- Shares air from one chamber out to four soft fingers and gives each a sealing seat.
- Datum: the wrist's top face, on the tool axis; x points to one finger.
- Root axes, 90° apart, pass 26 mm out at height 26.5 and rise outward at 30°. Each finger's 3 mm flange has its front face held 5 mm behind that point and seals when squeezed by a fifth.
- Lower half: meets this part at height 6, diameter 54. It has a 22 mm chamber recess, four M3 screws at radius 21 on the diagonals, standing 7.5 mm proud, and two 3 mm dowels at radius 21, at −22.5° and 157.5°, 3 mm proud.
- Between the halves: an O-ring, 30 × 2 mm.
- Above: a 12.9 mm boss ends at height 24.5 on a headed M4 insert (head 9 × 1, outer thread 6.5 × 0.75, 9 long), which pulls up with 0.7 kN.
- Air from −60 to +100 kPa. 200 a year.

Sloping seats, a round body and light loads suit acetal, turned from bar and then milled. Each seat is a flat 7.4 mm behind the root point. That leaves 2.4 mm for the 3 mm flange.

Every branch is two 3 mm drillings, one down from the seat and one up from the chamber, meeting 9 mm from the axis. They need no plugs, and leave over 4 mm of wall to the insert's thread. The chamber recess is 1.5 mm deep, and the O-ring's groove beside it is also 1.5 mm, for a quarter of squeeze.

The insert cuts its thread in a 5.8 mm hole and is screwed down to its head. The boss bears on that head, so the screw's preload stays in metal. The 0.7 kN left to the plastic gives 700 / (π × 6.5 × 8) = 4.3 MPa. The boss is guided by a 13 mm bore. M3 threads go 9 mm deep, and the dowel holes are 3.1 mm, for a slip fit.

The model, in build123d:

```python
"""Manifold top. Four sloping seats, each with its branch from the chamber"""

import math
from build123d import *

LOW, HIGH = (Align.CENTER, Align.CENTER, Align.MIN), (Align.CENTER, Align.CENTER, Align.MAX)
FINGERS = 4
ROOT_RISE = 30  # of a root's axis over the level, and the lean of every face that is square to it
ROOT_R, ROOT_Z = 26, 26.5  # where a root's axis leaves the centre piece
LIP_T = 5  # of the centre piece, in front of the flange
FLANGE_GAP = 2.4  # between lip and seat: the flange is squeezed by a fifth, and is its own gasket
LEAD_IN = 0.5
BOSS_D, BOSS_Z = 13, 24.5  # the boss bottoms on the insert's head, and is the clamp's hard stop
MANIFOLD_D, SPLIT_Z, MANIFOLD_TOP_Z = 54, 6, 31.5
MANIFOLD_TOP_D = 40
BRANCH_D, BRANCH_R, BRANCH_RUN_ON = 3, 9, 1  # each branch is two drillings, which run on past where they meet
PLENUM_D, PLENUM_H = 22, 1.5  # one in each half: together they share the air out to the branches
SEAL_BORE, SEAL_CORD, SEAL_GROOVE_W, SEAL_GROOVE_H = 30, 2, 2.7, 1.5
SCREW_R = 21
INSERT_HEAD_T = 1
INSERT_HOLE_D, INSERT_HOLE_DEPTH = 5.8, 10
DOWEL_START = -22.5
DOWEL_SLIP = 3.1
DOWEL_DEPTH = 4
M3 = 3
M3_TAP_DRILL = 2.5
M3_DEPTH, TAP_ROOM = 9, 1.5  # of the blind threads, and of the drilled hole under them
RISE = math.radians(ROOT_RISE)
ROOT = Plane((ROOT_R, 0, ROOT_Z), x_dir=(0, 1, 0), z_dir=(math.cos(RISE), 0, math.sin(RISE)))  # z out along the root, y to the gripping side
SEAT = -LIP_T - FLANGE_GAP
ROOTS = [Rot(0, 0, 360 / FINGERS * k) * ROOT.location for k in range(FINGERS)]
BRANCH_L = (ROOT_R - BRANCH_R) / math.cos(RISE) + SEAT
BRANCH_Z = ROOT_Z - (ROOT_R - BRANCH_R) * math.tan(RISE)
MANIFOLD_CONE_Z = MANIFOLD_TOP_Z - (MANIFOLD_D - MANIFOLD_TOP_D) / 2 / math.tan(RISE)
INSERT_Z = BOSS_Z - INSERT_HEAD_T


def drilling(depth):
    """One leg of a branch, down from z = 0, with the point of its 118 degree drill."""
    with BuildPart() as hole:
        with BuildSketch(Plane.XZ):
            Polygon((0, 0), (0, -depth - BRANCH_D / 2 / math.tan(math.radians(59))), (BRANCH_D / 2, -depth), (BRANCH_D / 2, 0), align=None)
        revolve(axis=Axis.Z)
    return hole.part


rim, roof = MANIFOLD_D / 2, SPLIT_Z + PLENUM_H
with BuildPart() as top:
    with BuildSketch(Plane.XZ):
        Polygon((0, roof), (PLENUM_D / 2, roof), (PLENUM_D / 2, SPLIT_Z), (rim, SPLIT_Z), (rim, MANIFOLD_CONE_Z), (MANIFOLD_TOP_D / 2, MANIFOLD_TOP_Z),
                (BOSS_D / 2 + LEAD_IN, MANIFOLD_TOP_Z), (BOSS_D / 2, MANIFOLD_TOP_Z - LEAD_IN), (BOSS_D / 2, INSERT_Z), (0, INSERT_Z), align=None)
        with Locations(((SEAL_BORE + SEAL_CORD) / 2, SPLIT_Z)):
            Rectangle(SEAL_GROOVE_W, 2 * SEAL_GROOVE_H, mode=Mode.SUBTRACT)
    revolve(axis=Axis.Z)
    for root in ROOTS:
        split(bisect_by=Plane(root).offset(SEAT), keep=Keep.BOTTOM)
    with Locations(*[root * Pos(0, 0, SEAT) for root in ROOTS]):
        add(drilling(BRANCH_L + BRANCH_RUN_ON), mode=Mode.SUBTRACT)
    with Locations((0, 0, INSERT_Z)):
        Cylinder(INSERT_HOLE_D / 2, INSERT_HOLE_DEPTH, align=HIGH, mode=Mode.SUBTRACT)
    with Locations((0, 0, SPLIT_Z)):
        with PolarLocations(BRANCH_R, FINGERS):
            add(drilling(BRANCH_Z - SPLIT_Z + BRANCH_RUN_ON), rotation=(180, 0, 0), mode=Mode.SUBTRACT)
        with PolarLocations(SCREW_R, 4, 45):
            Cylinder(M3 / 2, M3_DEPTH, align=LOW, mode=Mode.SUBTRACT)
            Cylinder(M3_TAP_DRILL / 2, M3_DEPTH + TAP_ROOM, align=LOW, mode=Mode.SUBTRACT)
        with PolarLocations(SCREW_R, 2, DOWEL_START):
            Cylinder(DOWEL_SLIP / 2, DOWEL_DEPTH, align=LOW, mode=Mode.SUBTRACT)

result = top.part
```
